Closes the rear of a servo motor, carries its rear bearing and holds the angle sensor. Datum: joint face with the housing, on the axis; z rearward, Y up; mm.

- Housing: bore 120; outline 130 across four flats 84 wide, with a 128 tube between. M5 screws at (35, 59), (−59, 35), (−35, −59), (59, −35). A 3 dowel at (−35, 56). O-ring cord 1.5.
- Bearing 47 × 14, z −14 to 0, 440 N radial; it must slide but not turn. Wave washer behind it, 2 high at work.
- Shaft neck 14; spinning hub 16 across, z 8 to 20.
- Sensor board 44 × 1.6, underside at z 22.5; M3 at radius 18, at 35°, 145°, 270°.
- Cover: gasket face z 5, M4 on a 67 square, mouth 70 with a pocket 36 wide up to Y 42.
- Winding: forward of z −10, outside radius 36. The rubber grommet for its leads, in the top of the housing's bore: forward of z −7.4.
- IP65, 105 °C; 20,000 yearly.

Posts, bosses and ribs on a thin plate suit a die casting, so it is A380 with a 4 mm web and eight ribs inside. The spigot and the bearing seat face the same way and are turned true to each other.

The seat is 47 mm and runs to z 2, which leaves the washer its 2 mm. A groove halfway along the bearing takes an O-ring that lets the outer ring slide but grips it against turning. The spigot is 119.94 mm with its own O-ring groove.

The three posts are stepped at 44.2 mm, so the board centres itself with 0.1 mm of play all round, and their uneven angles allow one turning position only. On the rear face a 69.4 mm ring centres the cover, and a rib about 35 mm wide stands in its pocket and clocks it. The cover's screw holes are blind, so they open no path for water.

CAD program (CadQuery, mm):

```python
"""Rear shield."""

import cadquery as cq
from math import cos, radians, sin, tan

FRAME = 130
ARM = 84                        # width of the housing's four flats
TUBE_D = 128                    # its outside in the corner reliefs
RELIEF_R = 5
EDGE_R = 1
LEAD_IN = 0.5
STOCK = 0.5                     # on die-cast faces that are machined
DRAFT = 1.5
TIE_OUT, TIE_ACROSS = 59, 35    # the shields' screws stand like the sails of a windmill
TIES = [(TIE_ACROSS, TIE_OUT), (-TIE_OUT, TIE_ACROSS), (-TIE_ACROSS, -TIE_OUT), (TIE_OUT, -TIE_ACROSS)]
PITCH = {3: 0.5, 4: 0.7, 5: 0.8, 6: 1}
CLEAR = {3: 3.4, 4: 4.5, 5: 5.5}
FLANGE_T = 14
RIB_W = 3
WEB_T = 4
SPIGOT_H, SPIGOT_WALL, SPIGOT_PLAY = 7, 4.5, 0.06
ORING_GLAND = 1.2
ORING_ROOM = 2
ORING_AT = 3.5
BOSS_WALL = 5                   # round each bearing
HOUSING_L = 99
REAR_BORE = 120
PIN_AT = (-35, 56)
PIN_HOLE = 3.2
SHIELD_X = FLANGE_T + HOUSING_L
SHIELD_T = 5
REAR_BEARING = (20, 47, 14)     # 6204
REAR_BEARING_X = 99
CREEP_RING_X = REAR_BEARING_X + REAR_BEARING[2] / 2    # an O-ring in the seat lets the outer ring slide but not creep round
WAVE_GAP = 2
REAR_BOSS_H = 16
REAR_FLOOR = REAR_BEARING_X + REAR_BEARING[2] + WAVE_GAP - SHIELD_X
TAIL_HOLE = 16
COVER_PILOT_H, COVER_PILOT_PLAY = 3.5, 0.6
COVER_BOSS_H, COVER_TAP = 6.5, 7
POST_R, POST_L, POST_W, POST_TAP = 18, 10, 6, 8
POST_ANGLES = (35, 145, 270)                       # uneven, so that the board fits in one turning position only
COVER_KEY_W = 3.4                                  # stands in the cover's pocket and clocks it
COVER_BORE = 70
POCKET_W = 36
POCKET_H = 42
COVER_SQUARE = 67
BOARD_T = 1.6
TAIL_X = 121
MAGNET_HUB_L = 12
ENCODER_X, ENCODER_D, ENCODER_PLAY = TAIL_X + MAGNET_HUB_L + 2.5, 44, 0.2    # 1.3 from magnet to sensor


def polar(r, angle):
    return r * cos(radians(angle)), r * sin(radians(angle))


def square(side):
    return [(sx * side / 2, sy * side / 2) for sx, sy in ((1, 1), (-1, 1), (-1, -1), (1, -1))]


def outline(points):
    """A closed sketch through points; a third number rounds that corner."""
    corners = [p[:2] for p in points]
    sketch = cq.Sketch().polygon(corners + corners[:1])
    for p in points:
        if len(p) > 2:
            sketch = sketch.reset().vertices(cq.selectors.NearestToPointSelector((p[0], p[1], 0))).fillet(p[2])
    return sketch.reset()


def turned(*points):
    """Half a section (r, z), revolved about z."""
    return cq.Workplane("XZ").placeSketch(outline(points)).revolve(360, (0, 0, 0), (0, 1, 0))


def tapped_hole(d, depth):
    """A blind tapped hole that goes down from z = 0: thread, core drill, drill point."""
    core, drilled = (d - PITCH[d]) / 2, depth + 3 * PITCH[d]
    return turned((0, 0), (d / 2, 0), (d / 2, -depth), (core, -depth), (core, -drilled), (0, -drilled - core / tan(radians(59))))


def rib(inner, outer, root, top):
    """A radial rib along X with drafted flanks and a rounded crest, from z = root to z = top."""
    foot = RIB_W / 2 + abs(top - root) * tan(radians(3))
    profile = outline([(foot, root), (RIB_W / 2, top, 1), (-RIB_W / 2, top, 1), (-foot, root)])
    return cq.Workplane("YZ", origin=(inner, 0, 0)).placeSketch(profile).extrude(outer - inner)


def frame_corners():
    """The outline that housing and rear shield share: four flats, and the tube between them."""
    ends = ">X or <X or >Y or <Y"
    return (
        cq.Sketch()
        .circle(TUBE_D / 2)
        .rect(FRAME, ARM)
        .rect(ARM, FRAME)
        .clean()
        .vertices(f"not ({ends})")
        .fillet(RELIEF_R)
        .reset()
        .vertices(ends)
        .fillet(EDGE_R)
        .reset()
    )


def spigot(bore, face, way):
    """A shield's seating face and spigot (r, z), from the outside inward; way is the direction in which the spigot points."""
    r, tip = (bore - SPIGOT_PLAY) / 2, face + way * SPIGOT_H
    return [(FRAME * 0.7, face), (r, face), (r, tip - way * LEAD_IN), (r - LEAD_IN, tip), (r - SPIGOT_WALL - 1, tip)]


def bearing_seat(d, mouth, floor, through_d):
    """A bearing's seat (r, z), from its mouth to its floor."""
    way = 1 if floor > mouth else -1
    return [(d / 2 + LEAD_IN, mouth), (d / 2, mouth + way * LEAD_IN), (d / 2, floor), (through_d / 2, floor)]


def oring_groove(bore, middle, way):
    """An O-ring's groove that is cut from the diameter bore: outward if way is 1, inward if -1."""
    floor, mouth = bore / 2 + way * ORING_GLAND, bore / 2 - way
    return turned((mouth, middle - ORING_ROOM / 2), (floor, middle - ORING_ROOM / 2), (floor, middle + ORING_ROOM / 2), (mouth, middle + ORING_ROOM / 2))


POST_TOP = ENCODER_X - SHIELD_X
LIP_R = (ENCODER_D + ENCODER_PLAY) / 2
POST_STEP = [(LIP_R + 0.3, POST_TOP + BOARD_T), (LIP_R, POST_TOP + BOARD_T - 0.3), (LIP_R, POST_TOP), (TAIL_HOLE / 2 + 4, POST_TOP)]


def rear_casting():
    spigot_r, seat_r, boss_r = REAR_BORE / 2, REAR_BEARING[1] / 2 - STOCK, REAR_BEARING[1] / 2 + BOSS_WALL
    pilot_r, tip, mouth = (COVER_BORE - COVER_PILOT_PLAY) / 2, -SPIGOT_H - STOCK, -REAR_BOSS_H - STOCK
    casting = (
        cq.Workplane("XY", origin=(0, 0, -STOCK))
        .placeSketch(frame_corners())
        .extrude(SHIELD_T + STOCK, taper=2)
        .faces(">Z")
        .edges()
        .fillet(0.6)
        .faces(">Z")
        .workplane()
        .hole(2 * (spigot_r - 2))
    )
    casting = casting.union(turned(    # all of it but the rim
        (spigot_r + 1.5 * STOCK, SHIELD_T), (spigot_r + 1.5 * STOCK, -STOCK), (spigot_r + STOCK, tip), (spigot_r - SPIGOT_WALL + 1, tip),
        (spigot_r - SPIGOT_WALL + 0.5, SHIELD_T - WEB_T, 1.5), (boss_r + 0.3, SHIELD_T - WEB_T, 1.5), (boss_r - 0.5, mouth), (seat_r + 0.1, mouth),
        (seat_r - 0.7, REAR_FLOOR - STOCK), (TAIL_HOLE / 2 - STOCK, REAR_FLOOR - STOCK), (TAIL_HOLE / 2 - STOCK - 0.3, SHIELD_T),
        (pilot_r - 3, SHIELD_T, 0.8), (pilot_r - 2.7, SHIELD_T + COVER_PILOT_H, 0.5), (pilot_r - 0.2, SHIELD_T + COVER_PILOT_H, 0.8), (pilot_r, SHIELD_T)))

    spoke = rib(boss_r - 1, spigot_r - 2, SHIELD_T - WEB_T + 1, 1 - SPIGOT_H)
    for i in range(8):
        casting = casting.union(spoke.rotate((0, 0, 0), (0, 0, 1), i * 45))

    bosses = (    # bosses for the cover's screws
        cq.Workplane("XY", origin=(0, 0, -COVER_BOSS_H))
        .pushPoints(square(COVER_SQUARE))
        .circle(3.5)
        .extrude(COVER_BOSS_H + SHIELD_T - WEB_T + 1, taper=-2)
    )
    casting = casting.union(bosses)

    post_h = POST_TOP + BOARD_T + STOCK - (SHIELD_T - 1)
    spread = 2 * post_h * tan(radians(DRAFT))
    post = (    # posts for the encoder board
        cq.Workplane("XY", origin=(POST_R + (POST_L - POST_W) / 2, 0, SHIELD_T - 1))
        .slot2D(POST_L + spread, POST_W + spread)
        .extrude(post_h, taper=DRAFT)
    )
    for a in POST_ANGLES:
        casting = casting.union(post.rotate((0, 0, 0), (0, 0, 1), a))

    key = (
        cq.Workplane("XY", origin=(0, POCKET_H - (COVER_KEY_W + COVER_PILOT_PLAY) / 2, SHIELD_T - 1))
        .slot2D(POCKET_W - COVER_PILOT_PLAY, COVER_KEY_W)
        .extrude(COVER_PILOT_H + 1, taper=3)
    )
    return casting.union(key)


far, top = -REAR_BOSS_H - 2, POST_TOP + BOARD_T
seating = spigot(REAR_BORE, 0, -1)
machined = turned(
    *seating, (seating[-1][0], -REAR_BOSS_H), *bearing_seat(REAR_BEARING[1], -REAR_BOSS_H, REAR_FLOOR, TAIL_HOLE),
    (TAIL_HOLE / 2, POST_TOP), *POST_STEP[::-1], (ENCODER_D, top), (ENCODER_D, top + 2), (0, top + 2), (0, far), (seating[0][0], far))

part = (
    rear_casting()
    .cut(machined)
    .cut(oring_groove(REAR_BORE, -ORING_AT, -1))
    .cut(oring_groove(REAR_BEARING[1], CREEP_RING_X - SHIELD_X, 1))
    .copyWorkplane(cq.Workplane("XY", origin=(0, 0, top)))
    .pushPoints(TIES)
    .hole(CLEAR[5])
    .pushPoints([PIN_AT])
    .hole(PIN_HOLE)
)
for x, y in square(COVER_SQUARE):
    part = part.cut(tapped_hole(4, COVER_TAP).translate((x, y, SHIELD_T)))
for a in POST_ANGLES:
    part = part.cut(tapped_hole(3, POST_TAP).translate((*polar(POST_R, a), POST_TOP)))

result = part
```
